- Two of these, one on each side of a landing leg, hold a drone's liquid tank to that leg. Four legs share the tank.
- Datum: the leg's axis. The leg is a carbon tube, 20 mm outside, 1 mm wall.
- The tank's flat side runs parallel to the leg, 13.5 mm from its axis. It is flat for at least 18 mm either way along the leg.
- Two M5 threads in the tank lie 16 mm either side of the axis, square to the flat. They take 10.5 mm of screw; the screws are 35 mm long.
- Tank, liquid and battery weigh about 25 kg: 61 N a leg, 184 N in a hard landing, mostly along the leg.
- The leg must not be drilled.
- Pesticide mist and hosing.
- 2,000 a year.

At 2,000 a year a die for one constant section soon pays, and each piece is then only sawn and drilled. I choose 6063-T6, which extrudes well and anodises.

The same section serves both sides of the leg. It is 44 mm wide, with a 20 mm round hollow for the tube and 3.5 mm of metal behind it. Its outer face lies 13.5 mm from the axis, flat against the tank. The inner faces stop 0.5 mm short of the middle, so a pair leaves a 1 mm gap and the screws' force goes into gripping the tube.

Two 5.5 mm holes at ±16 mm let one pair of screws pass both halves, close the clamp and hold the tank. Through 27 mm of clamp, a 35 mm screw has 8 mm left for the tank's thread. A length of 22 mm spreads the grip along the thin tube and stays on the tank's flat.

The model, in FreeCAD:

```python
"""Tank saddle. Half of the clamp that holds the tank to a leg: the leg runs along z."""

import FreeCAD as App
import Part
from FreeCAD import Vector

CLEAR = {3: 3.4, 4: 4.5, 5: 5.5}
CLAMP_GAP = 0.5
LEG_D = 20
SADDLE_W = 44
SADDLE_H = 13.5
SADDLE_L = 22
SADDLE_BOLT_Y = 16


def plug(d, depth, places):
    """The room of a hole that runs down from each place."""
    return [Part.makeCylinder(d / 2, depth, place, Vector(0, -1, 0)) for place in places]


saddle = Part.makeBox(
    SADDLE_W, SADDLE_H - CLAMP_GAP, SADDLE_L,
    Vector(-SADDLE_W / 2, CLAMP_GAP, -SADDLE_L / 2),
)
saddle = saddle.makeFillet(1, [e for e in saddle.Edges if e.BoundBox.ZLength > SADDLE_L / 2])

leg = Part.makeCylinder(LEG_D / 2, SADDLE_L + 2, Vector(0, 0, -SADDLE_L / 2 - 1))
saddle = saddle.cut(leg)
for bolt in plug(CLEAR[5], SADDLE_H, [Vector(x, SADDLE_H, 0) for x in (-SADDLE_BOLT_Y, SADDLE_BOLT_Y)]):
    saddle = saddle.cut(bolt)

result = saddle.removeSplitter()
Part.show(result)
```
